- Job: takes drive low in a servo's gear train and hands it to a small pinion higher up on the same axis.
- Datum: underside of its toothed rim, z up.
- Driven by a bronze pinion, 11 teeth, module 0.3, 20 degrees, shift +0.45, 9 mm away, z -0.55 to 2.3. Reduction about 4.5.
- Carries a steel pinion of 10 teeth, module 0.4, shift +0.45, which must work from z 6.35 up. Its lower end can be turned down to 4.3 mm, and it runs on a fixed pin.
- A fixed post stands on the axis: 7.2 mm across up to z 2.45, then 4.2 mm up to z 4.45. The gear rests on its top.
- On the driving pinion's axis, another pinion, 6.9 mm across, turns above z 2.35, and a 14.4 mm wheel above z 7.
- 0.21 N m at stall, 795 rpm, greased. 100,000 a year.

The fixed post fills the middle where a hub would normally be, so the wheel is shaped like a hat: a toothed brim with a hollow hub over the post.

- Brim: 49 teeth, 1.8 mm wide. The load is 0.21 N m / 7.35 mm = 29 N, which brass carries.
- Hub: 7.8 mm inside leaves 0.3 mm round the post. At 9.6 mm outside it clears the neighbouring pinion by 0.75 mm. The 0.9 mm wall between carries the torque easily.
- Roof: 1.6 mm thick, from z 4.75 to 6.35. A hole of the steel pinion's tooth form passes through it, so torque goes by shape. It is tight only on the flanks, which keeps the pinion's bore open.
- The pinion's teeth are staked over inside the hat, where 0.3 mm remains above the post.

It is turned from bar in two holdings, broached and hobbed. A countersink on top leads the pinion in.

CAD program (build123d, mm):

```python
"""Wheel 2."""

import math
from collections import namedtuple
from build123d import *

BOTTOM_H = 5.5
SHELL_H = 15
SKIN = 0.8
LEAD_IN = 0.3
Mesh = namedtuple("Mesh", "module pinion wheel shift face backlash topped", defaults=[0])
Form = namedtuple("Form", "module teeth shift thinned")
HARD_TOPPED = 0.1  # in modules: a case-hardened pinion needs a land wide enough not to chip
MESH_0 = Mesh(0.3, 9, 47, 0.4, 1, 0.08)
MESH_1 = Mesh(0.3, 11, 49, 0.45, 1.8, 0.05)
MESH_2 = Mesh(0.4, 10, 35, 0.45, 2.4, 0.04, HARD_TOPPED)  # gear 2 to gear 3
MESH_3 = Mesh(0.5, 11, 34, 0.5, 4, 0.04, HARD_TOPPED)  # gear 3 to the output
PRESSURE_ANGLE, PINION_THINNED, ROOT_ROUND = 20, 0.02, 0.3  # the wheels take the rest of the backlash; ROOT_ROUND is in modules
END_PLAY = 0.15
THRUST_PLAY = 0.05
GEAR_GAP = 0.55
STUB_2 = 4.3
FLANK_PRESS, STUB_PLAY = 0.01, 0.04  # a stub is tight on its flanks and free on tips and roots
HAT_D, HAT_BORE, HAT_ROOF = 9.6, 7.8, 1.6  # gear 2's hollow hub
BUSH_L = 2
RELIEF_H = 1.1
MOTOR_SEAT_H = 0.4
CASE_SCREW = (2, 30, 3.3, 1.5)
Z_BOTTOM = CASE_SCREW[3] - RELIEF_H
Z_SHELL = Z_BOTTOM + BOTTOM_H
Z_DECK = Z_SHELL + SHELL_H
Z_MOTOR = Z_DECK + MOTOR_SEAT_H
Z_LOWER_BUSH = Z_MOTOR + SKIN
Z_GEAR_1 = Z_LOWER_BUSH + BUSH_L + END_PLAY - THRUST_PLAY
Z_GEAR_2 = Z_GEAR_1 + MESH_0.face + GEAR_GAP
Z_GEAR_3 = Z_GEAR_2 + MESH_1.face + GEAR_GAP
Z_HAT = Z_GEAR_3 + MESH_3.face
HAT_H = Z_HAT - Z_GEAR_2
STAND = (Align.CENTER, Align.CENTER, Align.MIN)


def down(z):
    return Plane((0, 0, z), x_dir=(1, 0, 0), z_dir=(0, 0, -1))


def tip_d(form):
    return form.module * (form.teeth + 2 + 2 * form.shift)


def root_d(form):
    return form.module * (form.teeth - 2.5 + 2 * form.shift)


def pinion_form(mesh):
    return Form(mesh.module, mesh.pinion, mesh.shift, PINION_THINNED)


def wheel_form(mesh):
    return Form(mesh.module, mesh.wheel, -mesh.shift, mesh.backlash - PINION_THINNED)


def spur(form, across=None, root_play=0):
    """Outline of an involute gear with round roots and a tooth on +x; across cuts the tips back to that diameter."""
    module, teeth, shift, thinned = form
    alpha, pitch_r = math.radians(PRESSURE_ANGLE), module * teeth / 2
    base_r, root_r = pitch_r * math.cos(alpha), (root_d(form) + root_play) / 2
    tip_r = (across or tip_d(form)) / 2
    thickness = module * (math.pi / 2 + 2 * shift * math.tan(alpha)) - thinned

    def flank(r, side):
        roll = math.acos(min(base_r / r, 1))
        half = thickness / (2 * pitch_r) + (math.tan(alpha) - alpha) - (math.tan(roll) - roll)
        return Vector(r, 0).rotate(Axis.Z, side * math.degrees(half))

    foot_r, pitch = root_d(form) / 2 + ROOT_ROUND * module, 360 / teeth
    radii = (foot_r, (foot_r + tip_r) / 2, tip_r)
    arcs = [[flank(r, -1) for r in radii],
            [flank(tip_r, -1), Vector(tip_r, 0), flank(tip_r, 1)],
            [flank(r, 1) for r in reversed(radii)],
            [flank(foot_r, 1), Vector(root_r, 0).rotate(Axis.Z, pitch / 2), flank(foot_r, -1).rotate(Axis.Z, pitch)]]
    return Face(Wire([Edge.make_three_point_arc(*(p.rotate(Axis.Z, k * pitch) for p in arc)) for k in range(teeth) for arc in arcs]))


def countersink(across, plane):
    """A 90 degree lead-in, across wide at the plane, that narrows along its z."""
    with BuildPart() as cone:
        with Locations(plane):
            Cone(across / 2, 0, across / 2, align=STAND)
    return cone.part


def stub_hole(mesh, stub_d):
    """The broached hole that takes a pinion's turned-down teeth. It touches only their flanks, so the pinion's bore stays open."""
    return spur(pinion_form(mesh)._replace(thinned=PINION_THINNED + FLANK_PRESS), across=stub_d + STUB_PLAY, root_play=STUB_PLAY)


def stub_mouth(mesh):
    return root_d(pinion_form(mesh)) + 2 * LEAD_IN


with BuildPart() as wheel:
    extrude(spur(wheel_form(MESH_1)), amount=MESH_1.face)
    Cylinder(HAT_D / 2, HAT_H, align=STAND)
    chamfer(wheel.edges().group_by(Axis.Z)[-1], LEAD_IN)
    Cylinder(HAT_BORE / 2, HAT_H - HAT_ROOF, align=STAND, mode=Mode.SUBTRACT)
    extrude(stub_hole(MESH_2, STUB_2), amount=HAT_H, mode=Mode.SUBTRACT)
    add(countersink(stub_mouth(MESH_2), down(HAT_H)), mode=Mode.SUBTRACT)

result = wheel.part
```
